Six electric lines, four signals and two for supply, pass from a robot's changer to a plug on its tool. This block holds the contact strip and the socket, with the wires between them. Measure outward from the ring's flat, sideways from the middle, and down from the block's top.

- Contact strip: 26.6 × 7 × 3.5 mm with round ends, flush with the top, centred 4.6 mm out; M2 screws 9.8 mm each side; solder tails reach 6 mm down. A notch, 16 × 1 mm, in the edge toward the ring and two 1.2 mm vents go right through it.
- Socket: M12 thread pointing outward, centred 13 mm down; 15 mm flange, 2 mm thick, behind the wall; nut 14 mm across flats in front; solder cups end 10 mm behind the wall.
- Ring's flat: M3 threads 12 mm each side, 11.5 mm down; 3 mm dowels 12 mm each side, 18.5 mm down, standing out 4 mm.
- Plate below: 23.8 mm down.
- Six soldered wires need slack to lift the strip out.
- Splashes; 200 a year.

The socket's flange must go in from behind, so the block is hollow toward the ring, whose flat closes it. At 200 a year it is milled from 6061 and anodised.

The wire room is 15.6 mm square, which passes the 15 mm flange, and 13 mm deep. That leaves a 2 mm front wall for the nut to clamp, and 3 mm between the solder cups and the ring for the wires to turn. A window above it lets the strip's tails through.

The room reaches 20.8 mm down, so the middle 32 mm of the block is 22.5 mm deep, still 1.3 mm clear of the plate. The ends stop at 16 mm. The strip's pocket has 0.05 mm of play all round and places the contacts.

The M3 heads sink 9 mm into counterbores, which pass the wire room with 1.2 mm of wall.

Splashes run through the strip's notch and vents onto the soldered joints, where water can bridge supply and signals, and a closed room would keep it. So a 6 mm drain goes through the room's 1.7 mm floor, in the middle and 6 mm out, clear of the socket's flange, and empties into the gap over the plate. Surface tension can hold 15 mm of water over a 2 mm hole, but only 5 mm over this one; less the floor's thickness, that is about 3 mm in the room, below the joints.

Each joint has a shrink sleeve, slipped over the wire before soldering. At the strip it is pushed up against the moulding; at the socket it ends at most 1 mm past the solder cup, which leaves the wires 2 mm to turn.

The model, in CadQuery:

```python
"""Contact block."""

import cadquery as cq

PITCH = {2: 0.4, 3: 0.5, 4: 0.7, 5: 0.8, 12: 1, 18: 1}
CLEARANCE = {2: 2.4, 3: 3.4, 4: 4.5, 5: 5.5}
DRILL_POINT = 0.3  # height of a 118 degree point, in diameters
SMALL_DOWEL_DEPTH = 4.5
SMALL_SLIP = 3.03
REAMER_STOCK, REAMER_ROOM = 0.2, 0.7
LEAD_IN = 0.3
BLOCK_H = 16
BLOCK_SCREW_Z = -11.5
BLOCK_GRIP = 6
BLOCK_CBORE = 6
BLOCK_DOWEL_Y = 12
CONTACT_DOWEL_Z = -18.5
CONTACT_L, CONTACT_W = 40, 15
CONTACT_SCREW_Y, CONTACT_FOOT_L, CONTACT_FOOT_Z = 12, 32, -22.5  # the middle is deeper, for the socket's flange
WIRE_ROOM_L, WIRE_ROOM_W, WIRE_ROOM_R, WINDOW_R = 15.6, 13, 3.2, 1.6
ROOM_DRAIN_D, ROOM_DRAIN_X = 6, 6
STRIP_X, STRIP_L, STRIP_W, STRIP_PLAY, STRIP_LEAD = 4.6, 26.6, 7, 0.05, 0.3
STRIP_T, STRIP_THREAD = 3.5, 3.9
STRIP_SCREW_Y = 9.8
SOCKET_Z = -13
SOCKET_HOLE = 12.2
WIRE_ROOM_TOP = SOCKET_Z + WIRE_ROOM_L / 2
SIDES = (1, -1)


def drilled_hole(mouth, d, depth):
    """Solid of a hole down from the origin: the mouth's (radius, z) points, then a drilled bore."""
    bore = [(d / 2, mouth[-1][1]), (d / 2, -depth), (0, -depth - DRILL_POINT * d)]
    return (
        cq.Workplane("XZ")
        .polyline([(0, 0), *mouth, *bore])
        .close()
        .revolve(360, (0, 0), (0, 1))
        .val()
    )


def dowel_hole(d, depth):
    mouth = [(d / 2 + LEAD_IN, 0), (d / 2, -LEAD_IN), (d / 2, -depth)]
    return drilled_hole(mouth, round(d) - REAMER_STOCK, depth + REAMER_ROOM)


def tap_drill_depth(d, thread):
    return thread + 2 * PITCH[d]


def tapped_hole(d, thread):
    mouth = [(d / 2, 0), (d / 2, -thread)]
    return drilled_hole(mouth, d - PITCH[d], tap_drill_depth(d, thread))


block = cq.Workplane("XY").center(CONTACT_W / 2, 0).rect(CONTACT_W, CONTACT_L).extrude(-BLOCK_H)
foot = cq.Workplane("XY").center(CONTACT_W / 2, 0).rect(CONTACT_W, CONTACT_FOOT_L).extrude(CONTACT_FOOT_Z)
block = block.union(foot)

# pocket that locates the contact strip
pocket = (
    cq.Workplane("XY")
    .center(STRIP_X, 0)
    .slot2D(STRIP_L + 2 * STRIP_PLAY, STRIP_W + 2 * STRIP_PLAY, 90)
    .extrude(-STRIP_T)
)
block = block.cut(pocket)
rim = block.faces(">Z").val().innerWires()[0]
block = block.newObject(rim.Edges()).chamfer(STRIP_LEAD)

# window for the contacts' tails
window = (
    cq.Workplane("XY")
    .center(STRIP_X, 0)
    .rect(STRIP_W + 2 * STRIP_PLAY, WIRE_ROOM_L)
    .extrude(WIRE_ROOM_TOP - WIRE_ROOM_R)
    .edges("|Z")
    .fillet(WINDOW_R)
)
# room for the socket and the wires' slack, shut by the ring's flat
room = (
    cq.Workplane("YZ")
    .center(0, SOCKET_Z)
    .rect(WIRE_ROOM_L, WIRE_ROOM_L)
    .extrude(WIRE_ROOM_W)
    .edges("|X")
    .fillet(WIRE_ROOM_R)
)
# drain through the room's floor, for splashes that pass the strip
drain = (
    cq.Workplane("XY", origin=(ROOM_DRAIN_X, 0, SOCKET_Z))
    .circle(ROOM_DRAIN_D / 2)
    .extrude(CONTACT_FOOT_Z - SOCKET_Z)
)
socket = (
    cq.Workplane("YZ", origin=(CONTACT_W, 0, SOCKET_Z))
    .circle(SOCKET_HOLE / 2)
    .extrude(WIRE_ROOM_W - CONTACT_W)
)
block = block.cut(window).cut(room).cut(drain).cut(socket)

strip_tap = tapped_hole(2, STRIP_THREAD)
dowel = dowel_hole(SMALL_SLIP, SMALL_DOWEL_DEPTH)
block = (
    block.copyWorkplane(cq.Workplane("XY", origin=(0, 0, -STRIP_T)))
    .pushPoints([(STRIP_X, s * STRIP_SCREW_Y) for s in SIDES])
    .cutEach(lambda loc: strip_tap.moved(loc), True)
    .copyWorkplane(cq.Workplane("YZ", origin=(CONTACT_W, 0, 0)))
    .pushPoints([(s * CONTACT_SCREW_Y, BLOCK_SCREW_Z) for s in SIDES])
    .cboreHole(CLEARANCE[3], BLOCK_CBORE, CONTACT_W - BLOCK_GRIP)
    .copyWorkplane(cq.Workplane("ZY"))
    .pushPoints([(CONTACT_DOWEL_Z, s * BLOCK_DOWEL_Y) for s in SIDES])
    .cutEach(lambda loc: dowel.moved(loc), True)
)

result = block
```
